Springs push a brake's friction disc against this fixed plate with 136 N, and the plate takes half of the 1.8 N m braking torque. The plate's front face rests on three posts, 5 mm across and 7 mm long, at radius 23.25 and at 60°, 180° and 300°. M3 x 16 screws pass through plate and posts into threads with 7.5 mm of full depth. The disc rubs between 34.5 and 40.5 mm, and its 31 mm boss passes through the plate's middle. Round it the housing is bored 53.5 mm, with 4 mm of depth at the rim. The brake runs dry at up to 120 °C; 20,000 are needed a year.

The plate must stay flat, wear slowly and cost little, so it is blanked from S235 strip and ground on both faces. Grinding matters because the front face is both the rubbing face and the stop that sets the brake's gap.

It is 53 mm across, which leaves 0.25 mm all round in the housing. The 32 mm bore clears the disc's boss by 0.5 mm and still backs the whole rubbing ring.

At 2.8 mm thick, the plate leaves the screws 16 − 7 − 2.8 = 6.2 mm of thread, just over two diameters, without reaching the bottom.

The three 3.4 mm holes have only 1.55 mm of metal outside them. That is less than the plate's thickness, and punching would bulge the rim, so they are drilled. The torque is slight: 0.9 N m over three posts is 13 N each, and the screws' clamping carries it. Phosphate guards against rust.

The part in build123d (millimetres):

```python
"""Brake plate."""

import math
from build123d import *

M3_CLEAR = 3.4
CUP_D = 53
BRAKE_CIRCLE_R = 23.25  # screws, spacers and springs
SPACER_ANGLES = (60, 180, 300)
PLATE_T = 2.8
PLATE_BORE = 32
UPRIGHT = (Align.CENTER, Align.CENTER, Align.MIN)


def polar(r, angle):
    return r * math.cos(math.radians(angle)), r * math.sin(math.radians(angle))


def on_brake_circle(angles):
    return [polar(BRAKE_CIRCLE_R, a) for a in angles]


with BuildPart() as plate:
    Cylinder(CUP_D / 2, PLATE_T, align=UPRIGHT)
    Hole(PLATE_BORE / 2)
    with Locations(*on_brake_circle(SPACER_ANGLES)):
        Hole(M3_CLEAR / 2)

result = plate.part
```
